- 30 a year: the front cover of a gear drive. It carries the gearhead, stops the crank and holds an angle sensor.
- Datum: shaft axis; z from the front face inward; 90 degrees is up.
- Housing: face at z = 3, 42 mm across; bore 37 mm, 7 deep; M3 threads on a 47 mm circle at 90, 210 and 330 degrees.
- Gearhead: face at z = 9.5, pilot 20 x 2 mm, M3 threads 6 deep on a 26 mm circle at 45 degrees and every 90 on. Its screws are M3 x 8 with pan heads, 5.6 mm across and 2.4 high.
- Sensor: 16 mm ring on the shaft, z = 0 to 3; reader 4 wide and 3 thick, from radius 8.5 out through the rim at 270 degrees.
- Crank: works from 60 degrees down to 45 up and must stop before 47.7 up. Its pin, with a 6 mm sleeve, runs at radius 14, opposite the crank's arm, and reaches z = 3.5. Half the drives are mirrored.
- Loads: 0.53 N m on the stop; 105 N across the shaft at z = -12.

Everything here hangs on one axis, so the spigot and the gearhead's 20 mm seat are turned in one chucking from 6061 bar. Slots, ears and holes follow on the mill.

The crank's pin runs in an arc slot 6.5 mm wide and 4 deep. Its end centres lie at 60.5 and 44.7 degrees. The sleeve's 0.25 mm of play at radius 14 adds one degree, so it touches at 61.5 down and 45.7 up: outside the working range and short of 47.7. The stop carries 0.53 / 0.014 = 38 N. A second slot, mirrored, lets one cover serve either hand.

The gearhead's screws fall in the slots' path. I seat their heads 2.5 mm below the slots' floors, out of the pin's way, which leaves 3 mm of metal under each head.

A 17 mm opening gives the sensor's ring 0.5 mm all round, and a groove to the rim takes the reader.

The model, in build123d:

```python
"""Bearing cover."""

import math
from build123d import *

LEAD_IN = 0.4  # chamfer on bores, spigots and shaft ends
SLIP, LONG_SLIP = 0.03, 0.07  # clearance of a spigot, and of a long one over 30 mm
CLEAR = {2: 2.2, 2.5: 2.9, 3: 3.4, 4: 4.5, 5: 5.5, 6: 6.6}
COUNTERBORE = {3: 6, 4: 7.5, 5: 9.5}
COUNTERSINK = 2.24  # head of an ISO 10642 screw, in diameters
COVER_U = 37
HOUSING_U = 40
HOUSING_D = 42
EARS = 3
EAR_R = 23.5
EAR_D = 9
EAR_BLEND = 3.5
COVER_SPIGOT_D = 37
GEARHEAD_U = 46.5
GEARHEAD_PILOT_D = 20
GEARHEAD_PILOT_L = 2
GEARHEAD_SCREW_R = 13
COVER_T, COVER_L = HOUSING_U - COVER_U, GEARHEAD_U - COVER_U
COVER_SINK = 2.5  # the gearhead's screws lie under the slots' floors
STOP_R, STOP_DOWN, STOP_UP, STOP_SLOT_W, STOP_SLOT_H = 14, 60.5, 44.7, 6.5, 4  # the angles are those of the centres of a slot's ends
SENSOR_RING_D = 16
SENSOR_GAP = 0.5
READER_W = 4
READER_PLAY = 0.2
UP = (Align.CENTER, Align.CENTER, Align.MIN)
DOWN = (Align.CENTER, Align.CENTER, Align.MAX)


def polar(r, angle):
    return r * math.cos(math.radians(angle)), r * math.sin(math.radians(angle))


def circle_of(r, count, start=0):
    return [polar(r, start + k * 360 / count) for k in range(count)]


def facing(at, way=(0, 0, 1)):
    """A place on a face whose outward normal is way."""
    return Location(Plane(origin=at, z_dir=way))


def on(points, z, way=1):
    """Places on the flat face at z, which looks along +z (1) or -z (-1)."""
    return [facing((x, y, z), (0, 0, way)) for x, y in points]


def chamfered(*corners):
    """A half section (r, z); a third number chamfers that corner."""
    points = []
    for k, (r, z, *size) in enumerate(corners):
        for other in (corners[k - 1], corners[(k + 1) % len(corners)]) if size else ():
            step = size[0] / math.dist((r, z), other[:2])
            points.append((r + (other[0] - r) * step, z + (other[1] - z) * step))
        points += [] if size else [(r, z)]
    return points


def section(points):
    with BuildSketch(Plane.XZ) as half:
        Polygon(*points, align=None)
    return half.sketch


def bore(d, depth):
    Cylinder(d / 2, depth, align=DOWN, mode=Mode.SUBTRACT)


def countersunk(d):
    Cone(0, d / 2, d / 2, align=DOWN, mode=Mode.SUBTRACT)


def sunk_screw_hole(d, depth):
    bore(CLEAR[d], depth)
    countersunk(COUNTERSINK * d)


def eared_outline():
    with BuildSketch() as outline:
        Circle(HOUSING_D / 2)
        with Locations(*EAR_SCREWS):
            Circle(EAR_D / 2)
        fillet(outline.vertices().filter_by(lambda v: abs(math.hypot(v.X, v.Y) - HOUSING_D / 2) < 1e-3), EAR_BLEND)
    return outline.sketch


EAR_SCREWS = circle_of(EAR_R, EARS, 90)
GEARHEAD_SCREWS = circle_of(GEARHEAD_SCREW_R, 4, 45)
SENSOR_ROOM_R, GEARHEAD_SEAT_R = SENSOR_RING_D / 2 + SENSOR_GAP, (GEARHEAD_PILOT_D + SLIP) / 2
GEARHEAD_SEAT_Z, COVER_SPIGOT_R = COVER_L - GEARHEAD_PILOT_L - 0.2, (COVER_SPIGOT_D - LONG_SLIP) / 2
COVER = chamfered((SENSOR_ROOM_R, 0, LEAD_IN), (HOUSING_D / 2, 0), (HOUSING_D / 2, COVER_T), (COVER_SPIGOT_R, COVER_T), (COVER_SPIGOT_R, COVER_L, LEAD_IN),
                  (GEARHEAD_SEAT_R, COVER_L, LEAD_IN), (GEARHEAD_SEAT_R, GEARHEAD_SEAT_Z), (SENSOR_ROOM_R, GEARHEAD_SEAT_Z))
STOP_ARC = [polar(STOP_R, angle) for angle in (-STOP_UP, 0, STOP_DOWN)]  # the pin sinks as the crank rises


def stop_slots():
    """One for each hand."""
    with BuildSketch() as slot:
        for side in (1, -1):
            SlotArc(Edge.make_three_point_arc(*[(side * x, y) for x, y in STOP_ARC]), STOP_SLOT_W)
    return slot.sketch


with BuildPart() as cover:
    extrude(eared_outline(), COVER_T)
    Cylinder(HOUSING_D / 2 - 1, COVER_T, align=UP, mode=Mode.SUBTRACT)
    revolve(section(COVER), Axis.Z)
    extrude(stop_slots(), STOP_SLOT_H, dir=(0, 0, 1), mode=Mode.SUBTRACT)
    Box(READER_W + READER_PLAY, HOUSING_D, COVER_T, align=(Align.CENTER, Align.MAX, Align.MIN), mode=Mode.SUBTRACT)  # for the crank sensor
    with Locations(*on(GEARHEAD_SCREWS, 0, -1)):
        bore(CLEAR[3], COVER_L)
        bore(COUNTERBORE[3], STOP_SLOT_H + COVER_SINK)
    with Locations(*on(EAR_SCREWS, 0, -1)):
        sunk_screw_hole(3, COVER_T)

result = cover.part
```
